The lower end of a hoe's post, a 25 mm square tube, is open, and soil would pack into it round the hoe's shank; a cover is needed that closes it and slips on from below, 20 a year. Measured from the post's end and axis, the shank is 20 wide and 5 thick, leaves the tube with its rear face 11 mm behind the axis, and bends forward into the blade 64 mm down. Two M5 cap screws, heads 8.5 mm across and 5 high, clamp shank to post from behind, 10 mm up on the axis and 30 mm up and 4 mm to one side. They carry the hoe's pull; the cover only meets wet soil, stones and sun.

No working load passes through this part, so a plastic print will do, and at 20 a year it needs no mould. I choose PETG, which is tough and stands wet soil.

It is a block 42 mm square and 66 high. A pocket of 25.4 mm takes the last 40 mm of the post, with walls of 8.3 mm. Below the post's end a floor 8 mm thick closes the tube, with a slot 0.4 mm clear all round the shank. Under it an arch leaves one prong in front of the shank and one behind.

Two 9 mm holes in the back pass the screw heads, which bear on the steel post and not on plastic. The heads then peg the block in place, so it needs no fastener of its own. It is printed upside down, standing on its broad upper rim and not on the two prongs; the pocket's ceiling then has to bridge 25 mm. The shank's slot breaks this ceiling, and strands that end at the slot would hang in the air, so the pocket is printed with support inside, which is pulled out through the open rim.

CAD program (CadQuery, mm):

```python
"""Tool holder: the cover on the lower end of the hoe's post.

x and y are measured from the post's axis, with +y to the rear; z points up, and the post's end lies at z = 204.
"""

import math
import cadquery as cq

TOOL = 25
TOOL_WALL = 1.5
TOOL_FOOT = 204
HOLDER, HOLDER_Z, PRONG = 42, (178, 244), (9, 18)
HOE_T = 5
HOE_SHANK = 20
HOE_SCREWS, HOE_HEAD = ((0, 214), (4, 234)), 9  # staggered, so that the hoe fits one way only; the heads bear on the post, and peg the holder
HOE_BACK = TOOL / 2 - TOOL_WALL  # the shank lies inside the post, against its rear wall

low, high = HOLDER_Z
part = (
    cq.Workplane("XY", origin=(0, 0, low))
    .box(HOLDER, HOLDER, high - low, centered=(True, True, False))
    .edges("|Z")
    .fillet(3)
    .faces(">Z")
    .edges()
    .chamfer(1)
)

# an arch leaves a prong in front of the hoe's shank and one behind it
foot = (HOLDER - PRONG[0]) / 2
crown = foot - PRONG[1] / math.tan(math.radians(60))
arch = (
    cq.Workplane("YZ")
    .polyline([(-foot, low), (foot, low), (crown, low + PRONG[1]), (-crown, low + PRONG[1])])
    .close()
    .extrude(HOLDER, both=True)
)
post = cq.Workplane("XY", origin=(0, 0, TOOL_FOOT)).rect(TOOL + 0.4, TOOL + 0.4).extrude(high - TOOL_FOOT)
shank = cq.Workplane("XY", origin=(0, HOE_BACK - HOE_T / 2, low)).rect(HOE_SHANK + 0.8, HOE_T + 0.8).extrude(high - low)
heads = (
    cq.Workplane("XZ", origin=(0, HOLDER / 2, 0))
    .pushPoints(HOE_SCREWS)
    .circle(HOE_HEAD / 2)
    .extrude(HOLDER / 2)
)

result = part.cut(arch).cut(post).cut(shank).cut(heads)
```
